To set the preload of a fork's coil spring, a screw turns without rising, and this piece travels along it and presses on the coil. Datum: the coil's upper end with the adjuster backed off.

- Travel: 15 mm downward, with a firm stop at each end. The screw's collar stands 5.5 mm above the datum, a washer on the rod 21 mm below it.
- Screw: M16 × 1.5, left-handed, stainless steel.
- Coil: 21.6 mm inside, 30 mm outside; it must stay central.
- The cap above has its lower face 6 mm above the datum, and in it two 4.2 mm holes, 18.6 mm deep and 13 mm to each side of the axis, for 4 × 24 mm dowel pins that keep this piece from turning.
- It moves in a 36 mm bore.
- Load: 115 N while it is being adjusted, 980 N at full travel of the fork.
- Oil mist. 4,000 a year.

Even 980 N is little for an M16 thread, so I turn it from 6061-T6 bar and drill and ream two holes.

The two stops fix its length. They stand 26.5 mm apart and the travel is 15 mm, so the body is 11.5 mm long. All of it is threaded, and its end faces do the stopping.

A flange 34 mm across and 5.5 mm thick presses on the coil, with 1 mm to spare all round in the bore. Below it a 21 mm spigot, 6 mm long, keeps the coil central.

The pins are pressed into reamed 3.98 mm holes in the flange, flush with its lower face. The coil's end lies right across them, so they cannot work out downward. They stand 18.5 mm above the flange, which keeps them in the cap's holes over the whole travel.

The model, in OpenSCAD:

```openscad
// Pusher.

$fn = 96;

PRELOAD = 15;
SPRING_SPIGOT = 21;
CAP_DEPTH = 18;
SEAT_DEPTH = 24;
BOSS_DEPTH = 45;
SCREW_D = 16;
KEY_D = 4;
KEY_R = 13;

KEYS = [[-KEY_R, 0], [KEY_R, 0]];
BACK_STOP_Z = -CAP_DEPTH - 0.5;

HEAD_D = 34;
HEAD_H = SEAT_DEPTH + BACK_STOP_Z;
HEAD_CHAMFER = 0.3;
SPIGOT_H = BOSS_DEPTH - SEAT_DEPTH - PRELOAD;
SPIGOT_CHAMFER = 0.5;

eps = 0.01;

module spigot() {
    r = SPRING_SPIGOT / 2;
    c = SPIGOT_CHAMFER;
    rotate_extrude()
        polygon([
            [0, -SPIGOT_H],
            [r - c, -SPIGOT_H],
            [r, -SPIGOT_H + c],
            [r, eps],
            [0, eps]
        ]);
}

module head() {
    r = HEAD_D / 2;
    c = HEAD_CHAMFER;
    rotate_extrude()
        polygon([
            [0, 0],
            [r - c, 0],
            [r, c],
            [r, HEAD_H - c],
            [r - c, HEAD_H],
            [0, HEAD_H]
        ]);
}

module hole(d) {
    translate([0, 0, -SPIGOT_H - eps])
        cylinder(d = d, h = SPIGOT_H + HEAD_H + 2 * eps);
}

difference() {
    union() {
        head();
        spigot();
    }
    hole(SCREW_D);
    for (p = KEYS)
        translate(p) hole(KEY_D - 0.02);
}
```
